This tube carries the thumb's push in a hardness tester from a slider on the case to the catch inside. It slides 27.5 mm forward on a fixed guide tube, 10 mm outside, and a spring brings it back. Datum is the guide tube's rear end, with the loading tube at rest; plus is rearward.

The return spring, 9.2 outside, lies inside it from +2 to +49.3 and pushes it back with 5 to 11 N. A 4 mm catch tube on the axis, threaded M4 x 0.5, ends at +55.3, must be locked to it and is adjusted from the rear with a screwdriver. The slider has two 2.3 mm pegs, 1.15 long, at +10.8 and +24.8, and pushes with up to 15 N. Room: 13.1 mm diameter in the case, front end no further than -23 because of coil wires, rear end no further than +56. It runs dry, among some metal dust. Yearly quantity 3,000.

Light weight matters in a part that a spring throws back, and it must slide dry, so I choose 6061 aluminium, turned and hard anodised 25 µm with the thread masked.

The outside is 12.7, 0.2 clear of the case all round. The bore is 10.2, which gives 0.1 on each side of the guide tube and clears the spring. The wall between them is 1.25 mm, just more than the pegs' length, so they never touch the guide tube.

The tube is 77.5 long. At rest its front lies 22.2 mm ahead of the guide tube's end, more than two diameters of overlap, and that overlap only grows during loading. The rear 6 mm is left solid. Its inner face seats the spring at +49.3, and an M4 thread right through it takes the catch tube, which can be turned from behind until the ends are flush. Two 2.5 mm holes in one side receive the pegs with 0.1 of play all round.

The model, in build123d:

```python
"""Loading tube.

z = 0 is its front end, at -22.2 from the brief's datum when at rest; +Z is rearward.
SLIDER_X and SLEEVE_X are measured from the tester's contact face, 83.7 ahead of that datum.
"""

from build123d import *

SLIDER_X = 89.5
SLIDER_L = 24
PEG_D = 2.5
PEG_PITCH = 14
SLEEVE_X, SLEEVE_D, SLEEVE_L, SLEEVE_BORE, SLEEVE_END = 61.5, 12.7, 77.5, 10.2, 6
PEGS_Z = [SLIDER_X + SLIDER_L / 2 + s * PEG_PITCH / 2 - SLEEVE_X for s in (-1, 1)]
EDGE = 0.3
CATCH_D = 4
CUT = Mode.SUBTRACT


def rod(d, z0, z1, mode=Mode.ADD):
    with Locations((0, 0, (z0 + z1) / 2)):
        Cylinder(d / 2, z1 - z0, mode=mode)


def rod_x(d, x0, x1, y=0, z=0, mode=Mode.ADD):
    with Locations(((x0 + x1) / 2, y, z)):
        Cylinder(d / 2, x1 - x0, rotation=(0, 90, 0), mode=mode)


with BuildPart() as tube:
    rod(SLEEVE_D, 0, SLEEVE_L)
    chamfer(tube.edges().filter_by(GeomType.CIRCLE), EDGE)
    rod(SLEEVE_BORE, 0, SLEEVE_L - SLEEVE_END, CUT)
    rod(CATCH_D, 0, SLEEVE_L, CUT)
    for z in PEGS_Z:
        rod_x(PEG_D, -SLEEVE_D, 0, z=z, mode=CUT)

result = tube.part
```
